This bar closes the back of an engraver's frame and carries the drive that moves the beam. Datum: the middle of its rear face.

The side rails' inner faces stand at 295 mm left and right. Each rail offers two M5 screws at mid-height, 10 and 30 mm ahead of the rear face, reaching 11 mm past the rail. On the rear face sit a motor bracket, with M4 screws at ±37 mm, and two bearing supports, with M3 screws at ±268 and ±279 mm, all at mid-height. Their nuts are on the brackets, so the screws come from the front. Cap heads are 7 mm across for M4 and 5.5 mm for M3. Corner connectors for a 6 mm slot come from below, 10 mm ahead of the rear face.

Each drive belt pulls its support forward with 40 N. A cable chain passes 11.5 mm above mid-height. We build 3,000 machines a year, one bar each.

The two screws at each end, 20 mm apart, are what keep the frame square, so the bar needs two cores side by side. That gives a profile 20 mm high and 40 mm deep in 6063-T6, extruded, sawn to 590 mm and anodised. Its top lies 10 mm above mid-height, 1.5 mm under the chain.

The cores are 4.2 mm, ready for M5, and are tapped 12.5 mm deep for the 11 mm of screw. Slots underneath take the leg connectors.

The drive's screws pass right through from the front slot. An M3 head of 5.5 mm drops through the 6.2 mm slot mouth and needs only a 3.4 mm hole. The 7 mm M4 head does not, so those two places get a 7.5 mm counterbore down to the slot floor. The belts pull the supports against the bar close to the rails, so bending hardly matters.

The model, in build123d:

```python
"""Rear bar. The origin is the bar's middle, 20 mm ahead of the middle of its rear face; x runs along the bar, y to the rear, z up."""

import math
from collections import namedtuple
from functools import cache
from build123d import *

X = Vector(1, 0, 0)
Y = Vector(0, 1, 0)
PITCH = {1.6: 0.35, 2: 0.4, 2.5: 0.45, 3: 0.5, 4: 0.7, 5: 0.8, 8: 1.25}  # ISO metric coarse
Bore = namedtuple("Bore", "kind d at way depth lead")


def bores(kind, d, way, depth, *points, lead=0):
    return [Bore(kind, d, Vector(p), way, depth, lead) for p in points]


CELL, CORE_D, CORNER_R = 20, 4.2, 1
SLOT_MOUTH, SLOT_OPEN, SLOT_LIP, SLOT_WIDE, SLOT_DEEP, SLOT_FLOOR = 9.4, 6.2, 1.8, 11, 6.1, 5.7
SKIN, LINE_AT, LINE_DEEP = 1.5, 7, 0.25  # the closed face and its fine lines, two for each cell
WEB_VOID = 5.4  # width of the hollow between two cells, at the wall
FLOOR = CELL / 2 - SLOT_DEEP  # slot floor from the core's middle
WIDTH = 630
BAR_L = WIDTH - 2 * CELL
END_TAP = 12.5
MOTOR_SCREW_X, SUPPORT_SCREW_X = 37, (268, 279)


def end_taps(length, cells):
    return [h for s in (-1, 1) for h in bores("core tap", 5, s * X, END_TAP, *[(s * length / 2, y, 0) for y in cells])]


REAR_BAR_HOLES = (end_taps(BAR_L, [-CELL / 2, CELL / 2])
                  + bores("flat", 7.5, -Y, SLOT_DEEP, *[(s * MOTOR_SCREW_X, -CELL, 0) for s in (-1, 1)])
                  + bores("drill", 4.5, -Y, CELL + 2 * FLOOR, *[(s * MOTOR_SCREW_X, SLOT_DEEP - CELL, 0) for s in (-1, 1)])
                  + bores("drill", 3.4, -Y, CELL + 2 * FLOOR, *[(s * x, SLOT_DEEP - CELL, 0) for s in (-1, 1) for x in SUPPORT_SCREW_X]))
CUT = Mode.SUBTRACT


def outline(*points, mode=Mode.ADD):
    turn = sum(a[0] * b[1] - a[1] * b[0] for a, b in zip(points, points[1:] + points[:1]))
    Polygon(*(points if turn > 0 else points[::-1]), align=None, mode=mode)


def pushed(sketch, plane, start, end, mode=Mode.ADD):
    """Extrudes a sketch, laid on the plane, between two heights above it."""
    extrude(plane.offset(start) * sketch, end - start, dir=plane.z_dir, mode=mode)


def tap_drill(d):
    return round(d - PITCH[d] + 0.01, 1) if d > 2.5 else round(d - PITCH[d], 2)


def pilot_drill(d):
    """The drill that goes before a reamer."""
    return round(d - 0.2, 1)


def drill_depth(hole):
    """How far the full diameter of the drill goes in a blind hole."""
    return hole.depth + (2 * PITCH[hole.d] if hole.kind == "blind tap" else 0.6 if hole.kind == "blind ream" else 0)


def make_holes(holes):
    tools = []
    for h in holes:
        plane = Plane(h.at, z_dir=-h.way)
        tools.append(Solid.make_cylinder(h.d / 2, h.depth, plane))
        if h.lead:
            tools.append(Solid.make_cone(h.d / 2 + h.lead, h.d / 2 - h.lead, 2 * h.lead, plane))
        if h.kind.startswith("blind"):
            r = (tap_drill(h.d) if h.kind == "blind tap" else pilot_drill(h.d) if h.kind == "blind ream" else h.d) / 2
            tools += [Solid.make_cylinder(r, drill_depth(h), plane), Solid.make_cone(r, 0, r / math.tan(math.radians(59)), plane.offset(drill_depth(h)))]
    for tool in tools:
        add(tool, mode=CUT)


@cache
def profile_section(cells, closed=None):
    """V-slot section, 20 x 20 or 20 x 40; cells: their middles; closed: the side, in degrees, that has a skin in place of slots."""
    half, knee = CELL / 2, FLOOR + (SLOT_WIDE - SLOT_FLOOR) / 2
    room = [(FLOOR, SLOT_FLOOR / 2), (knee, SLOT_WIDE / 2)]
    vee = room + [(half - SLOT_LIP, SLOT_WIDE / 2), (half - SLOT_LIP, SLOT_OPEN / 2), (half - (SLOT_MOUTH - SLOT_OPEN) / 2, SLOT_OPEN / 2), (half, SLOT_MOUTH / 2)]
    shut = room + [(half - SKIN, SLOT_WIDE / 2)]
    across = [max(abs(c[k]) for c in cells) + half for k in (0, 1)]
    with BuildSketch() as section:
        RectangleRounded(2 * across[0], 2 * across[1], CORNER_R)
        for u, v in cells:
            with Locations((u, v)):
                Circle(CORE_D / 2, mode=CUT)
            for side in (0, 90, 180, 270):
                inward = u * math.cos(math.radians(side)) + v * math.sin(math.radians(side)) < -1
                with Locations(Location((u, v, 0), side)):
                    if inward:
                        one = [room[0], (half - WEB_VOID / 2, SLOT_FLOOR / 2 + SLOT_DEEP - WEB_VOID / 2), (half - WEB_VOID / 2, half - SLOT_LIP), (half, half - SLOT_LIP)]
                    else:
                        one = shut if side == closed else vee
                    outline(*one, *[(a, -b) for a, b in one[::-1]], mode=CUT)
                    if side == closed:
                        for at in (-LINE_AT, LINE_AT):
                            outline((half, at - LINE_DEEP), (half - LINE_DEEP, at), (half, at + LINE_DEEP), mode=CUT)
    return section.sketch


ONE, TWO_WIDE, TWO_HIGH = ((0, 0),), ((-CELL / 2, 0), (CELL / 2, 0)), ((0, -CELL / 2), (0, CELL / 2))
SECTIONS = {"rail": (ONE, 0), "front bar": (ONE, 90), "rear bar": (TWO_WIDE, 90), "lower bar": (ONE,), "leg": (TWO_WIDE,), "beam": (TWO_HIGH, 180)}

with BuildPart() as part:
    pushed(profile_section(*SECTIONS["rear bar"]), Plane.YZ, -BAR_L / 2, BAR_L / 2)
    make_holes(REAR_BAR_HOLES)

result = part.part
```
